A servo motor is clamped to a 15 mm plate and slides 2 mm down or 1 mm up on it to set a belt; this part is what its screws pull against, on the plate's far side. From the motor's axis, four M10 screws lie on a 116.7 mm square and reach 12 mm past the plate. The plate's opening is a slot 130.15 mm wide, and the motor's own spigot fills 3.5 mm of its depth. The motor's 90 mm pulley goes in through the middle, into a belt that runs down 12 mm behind the plate. The belt case leaves 70 mm to each side and 69 mm above, with 11 mm corner radii. An M8 screw pushes up from below, 8 mm behind the plate, against a belt that pulls up to 1,530 N. We make 200 a year.

The screws are turned from the motor's side, and four loose nuts would each have to be held on the other. One frame with four M10 threads replaces them. It is milled from S355 plate and zinc plated.

It is 10 mm thick, so the screws use its full thread and stand 2 mm through. The belt clears its back by 2 mm. At 134 mm square it keeps 3 mm from the side walls, and 1 mm from the top when the motor is fully up. The corners are cut by 7 mm; left square, they would hit the case's radii there.

A 108 mm bore lets the pulley through. Around it a spigot of 129.85 mm, 3 mm high, sits in the plate's slot. It holds the frame in line until the motor is in, yet slides with it. The flat lower edge takes the tension screw.

CAD program (OpenSCAD, mm):

```openscad
// Clamp frame. Z is the motor's axis and Y is up. The plate's far side is at z = 10, and the spigot points toward the motor.

$fn = 256;

FREE = 0.15;
EDGE = 0.5;
MOTOR_PCD = 165;
MOTOR_SPIGOT = 130;
FRAME_W = 134;
FRAME_T = 10;
FRAME_BORE = 108;
FRAME_CORNER = 7;
FRAME_SPIGOT = MOTOR_SPIGOT - FREE;
FRAME_SPIGOT_L = 3;  // it keeps the frame in the plate's slot until the motor is in
MOTOR_PITCH = MOTOR_PCD * cos(45);
eps = 0.01;

function grid(pitch) =
    [for (p = [[1, 1], [-1, 1], [-1, -1], [1, -1]]) p * pitch / 2];

module plate() {
    linear_extrude(FRAME_T)
        hull() {
            square([FRAME_W, FRAME_W - 2 * FRAME_CORNER], center = true);
            square([FRAME_W - 2 * FRAME_CORNER, FRAME_W], center = true);
        }
}

module spigot() {
    h = FRAME_T + FRAME_SPIGOT_L;
    hull() {
        cylinder(h = h - EDGE, d = FRAME_SPIGOT);
        cylinder(h = h, d = FRAME_SPIGOT - 2 * EDGE);
    }
}

module frame() {
    difference() {
        union() {
            plate();
            spigot();
        }
        translate([0, 0, -eps])
            cylinder(h = FRAME_T + FRAME_SPIGOT_L + 2 * eps, d = FRAME_BORE);
        for (p = grid(MOTOR_PITCH))
            translate([p.x, p.y, -eps])
                cylinder(h = FRAME_T + 2 * eps, d = 10);
    }
}

frame();
```
